A drone's arm folds down by 90 degrees, and this part joins the outer half, a carbon tube of 38 mm outside and 36 mm inside, to the hinge; measure from the centre of the joint's face, x outward along the arm and z up. It presses on a round face of 43 mm at x = 0 and turns on a 6 mm pin across the arm at z = -20, in a fork 24 mm wide, with eyes of 8 mm radius and a 12.4 mm slot whose back, at x = -8.5 and down to z = -33, can stop the fold; it also carries a latch lever on a 4 mm cross pin at x = 70, z = 30, 8 mm thick below a 13 mm wide flange whose underside is 5.5 mm above the pin's centre; shut, the lever slopes down outward by 4 degrees, and it opens by 8 degrees more against a 7 mm spring at x = 81.5. A rotor 476 mm out lifts with 100 N, the tube must not twist, a 9 mm cable passes through, and 360 are needed a year for outdoor use.

Lift puts 100 × 0.476 = 47.6 N m on the joint. The joint's face takes it as pressure at its upper edge, 41.5 mm from the pin, so pin and face each see 1.15 kN. That suits 7075, milled from bar from both ends, the side and the top.

Below, a 12 mm tongue fills the fork with 0.2 mm of play a side and is bored 8 mm for a bronze bush. Its heel lies 8.5 mm under the pin, so at 90 degrees it lands flat on the fork's back.

The sleeve is 66 mm long and bored 38.1 mm. A slit lug with two M3 screws closes that play, and a 4 mm cross pin stops the tube from twisting. The cable's way through the floor is 34 mm wide, with a flat above the hinge.

On top, a slotted post holds lever and spring. Its sloped top stops the opened lever.

The model, in build123d:

```python
"""Outer knuckle."""

from build123d import *

CLEAR = {3: 3.4, 4: 4.5, 5: 5.5, 6: 6.6}  # ISO 273 medium
LEAD = 0.5  # lead-in of bores and spigots
BOND = 0.1  # glue line and clamp play, on the diameter
PIN_PRESS = 0.02  # dowel holes are reamed this much under size
ROOT_FILLET = 3  # where a lug meets its sleeve
TUBE_D = 38
SLEEVE_D = 43
ARM_PIN = 4
KNUCKLE_PIN_X = 36
LUG_W, LUG_L, LUG_REACH = 16, 18, 7
CLAMP_SCREWS, CLAMP_SCREW_OUT = (4.5, 13.5), 3.5  # from the sleeve's mouth, and outside its skin
SLIT, SLIT_L, SLIT_SAW, SLIT_SAW_OUT = 1.5, 32, 32, 12  # long enough for two M3 to close the play
KNUCKLE_L, KNUCKLE_FLOOR = 66, 10
KNUCKLE_WAY, WAY_FLOOR = 34, -8  # the cable's way is flat above the hinge
KEEL_ROOT = 9.2
HINGE_Z = -20
HINGE_EYE = 8
BUSH_D = 8
FORK_W = 24
TONGUE_W = 12
TONGUE_L = 14
SIDE_PLAY = 0.2
HEEL = SLEEVE_D / 2 + LUG_REACH + HINGE_Z  # the tongue's heel is flush with the keel
HEEL_START = 7
POST_W, LEVER_WEB, LATCH_PIN, POST_SLOT_Z = 16, 8, 4, 23
LEVER_X, LEVER_Z, LEVER_SLOPE, LEVER_OPEN = 70, 30, 4, 8
LEVER_UNDER = 5.5
CATCH_POST_Z = 39.5
LEVER_POST = (56, 86)
SHELF_Z = 19.8  # the lever's post overhangs the tube
SPRING_ARM = 11
SPRING_SEAT_D, SPRING_SEAT = 7.6, 1.5
LOW, HIGH = (Align.CENTER, Align.CENTER, Align.MIN), (Align.CENTER, Align.CENTER, Align.MAX)
MIDDLE = [(0, 0)]


def top(z):
    return Plane.XY.offset(z)


def side(y):
    """A face at that y that looks toward -y, with the piece's x and z."""
    return Plane.XZ.offset(-y)


def drilled(face, spots, d, depth):
    with Locations(face), Locations(*spots):
        Cylinder(d / 2, depth, align=HIGH, mode=Mode.SUBTRACT)


def countersunk(face, spots, d, mouth):
    with Locations(face), Locations(*spots):
        Cone(d / 2, mouth / 2, (mouth - d) / 2, align=HIGH, mode=Mode.SUBTRACT)


def bored(face, d, depth, spots=MIDDLE):
    drilled(face, spots, d, depth)
    countersunk(face, spots, d, d + 2 * LEAD)


def lug(start, end, width, reach, sleeve=SLEEVE_D, root=ROOT_FILLET):
    """A lug along a sleeve on x, standing out to z = reach."""
    with BuildSketch(Plane.YZ.offset(start)) as section:
        Circle(sleeve / 2)
        with Locations((0, reach / 2)):
            Rectangle(width, abs(reach))
        fillet([v for v in section.vertices() if abs(abs(v.X) - width / 2) < 1e-3 and abs(v.Y) < sleeve / 2], root)
    extrude(section.sketch, end - start)


def slit_and_screws(mouth, slit_end, screws, width=LUG_W, sleeve=SLEEVE_D):
    """Saws a clamp lug open from the sleeve's mouth, and drills and taps it for M3."""
    with BuildSketch(Plane.XZ) as saw:
        with Locations(((mouth + slit_end) / 2, -sleeve / 2 - SLIT_SAW_OUT)):
            SlotCenterToCenter(abs(mouth - slit_end), SLIT_SAW)
    extrude(saw.sketch, SLIT / 2, both=True, mode=Mode.SUBTRACT)
    spots = [(x, -sleeve / 2 - CLAMP_SCREW_OUT) for x in screws]
    drilled(side(-width / 2), spots, CLEAR[3], width / 2)
    drilled(side(0), spots, 3, width / 2)


def clamp_screw_xs(mouth, way):
    return [mouth + way * x for x in CLAMP_SCREWS]


def tube_clamp(mouth, way, seat, pin_x, pin=ARM_PIN):
    """Lug, bore, slit and pin hole of a sleeve that takes an arm tube; from its mouth the bore runs the given way along x."""
    lug(*sorted((mouth, mouth + way * LUG_L)), LUG_W, -SLEEVE_D / 2 - LUG_REACH)
    bored(Plane((mouth, 0, 0), z_dir=(-way, 0, 0)), TUBE_D + BOND, abs(seat - mouth))
    slit_and_screws(mouth, mouth + way * SLIT_L, clamp_screw_xs(mouth, way))
    drilled(side(-SLEEVE_D / 2), [(pin_x, 0)], pin, SLEEVE_D)


LEVER_PLACE = Pos(LEVER_X, 0, LEVER_Z) * Rot(0, LEVER_SLOPE, 0)
SPRING_TOP = (LEVER_PLACE * Pos(SPRING_ARM, 0, LEVER_UNDER + SPRING_SEAT)).position
POST_SLOT = LEVER_WEB + 2 * SIDE_PLAY
KEEL_Z, EYE_ROOM_TOP, CHEEK_ROOM = HINGE_Z - HEEL, HINGE_Z + HINGE_EYE + 1.7, (FORK_W - TONGUE_W) / 2 + 2 * SIDE_PLAY


def knuckle_way():
    """The cable's way through a knuckle's floor"""
    with BuildSketch(Plane.YZ) as way:
        Circle(KNUCKLE_WAY / 2)
        with Locations((0, WAY_FLOOR)):
            Rectangle(KNUCKLE_WAY, KNUCKLE_WAY, align=(Align.CENTER, Align.MAX), mode=Mode.SUBTRACT)
        fillet(way.vertices().group_by(Axis.Y)[0], 5.5)
    extrude(way.sketch, KNUCKLE_FLOOR, both=True, mode=Mode.SUBTRACT)


def eye_rooms(ys, width, start):
    """Slots for the other knuckle's eyes, open below."""
    with BuildSketch(Plane.YZ.offset(start)) as rooms, Locations(*[(y, EYE_ROOM_TOP) for y in ys]):
        RectangleRounded(width, SLEEVE_D, 1.5, align=(Align.CENTER, Align.MAX))
    extrude(rooms.sketch, HEEL - start, mode=Mode.SUBTRACT)


start, end = LEVER_POST
opened = Pos(LEVER_X, 0, LEVER_Z) * Rot(0, LEVER_SLOPE + LEVER_OPEN, 0)
crest, stop = [(opened * Pos(x, 0, LEVER_UNDER)).position for x in (3, end - LEVER_X + 2)]  # the opened lever lies on this slope
with BuildPart() as knuckle:
    with BuildSketch(Plane.YZ):
        Circle(SLEEVE_D / 2)
    extrude(amount=KNUCKLE_L)
    lug(start, KNUCKLE_L, POST_W, CATCH_POST_Z, root=5.5)
    with Locations((KNUCKLE_L, 0, SHELF_Z)):
        Box(end - KNUCKLE_L, POST_W, CATCH_POST_Z - SHELF_Z, align=(Align.MIN, Align.CENTER, Align.MIN))
    with BuildSketch(Plane.XZ):
        Polygon((start, POST_SLOT_Z + 2), (KNUCKLE_L, crest.Z), (crest.X, crest.Z), (stop.X, stop.Z), (stop.X, 50), (start, 50), align=None)
    extrude(amount=POST_W, both=True, mode=Mode.SUBTRACT)
    with Locations((LEVER_X, 0, POST_SLOT_Z)):
        Box(2 * (end - start), POST_SLOT, CATCH_POST_Z, align=LOW, mode=Mode.SUBTRACT)
    drilled(top(POST_SLOT_Z), [(SPRING_TOP.X, 0)], SPRING_SEAT_D, SPRING_SEAT)
    lug(0, HEEL_START, TONGUE_W, HINGE_Z - HINGE_EYE)
    lug(HEEL_START, TONGUE_L, TONGUE_W, KEEL_Z)
    lug(TONGUE_L, KNUCKLE_L - LUG_L, LUG_W, KEEL_Z, root=KEEL_ROOT)
    with BuildSketch(Plane.XZ), Locations((0, HINGE_Z)):
        Circle(HINGE_EYE)
    extrude(amount=TONGUE_W / 2, both=True)
    eye_rooms([way * (TONGUE_W + CHEEK_ROOM) / 2 for way in (-1, 1)], CHEEK_ROOM, 0)
    tube_clamp(KNUCKLE_L, -1, KNUCKLE_FLOOR, KNUCKLE_PIN_X)
    knuckle_way()
    drilled(side(-SLEEVE_D / 2), [(0, HINGE_Z)], BUSH_D, (SLEEVE_D + TONGUE_W) / 2)
    drilled(side(-POST_W / 2), [(LEVER_X, LEVER_Z)], LATCH_PIN - PIN_PRESS, POST_W)

result = knuckle.part
```
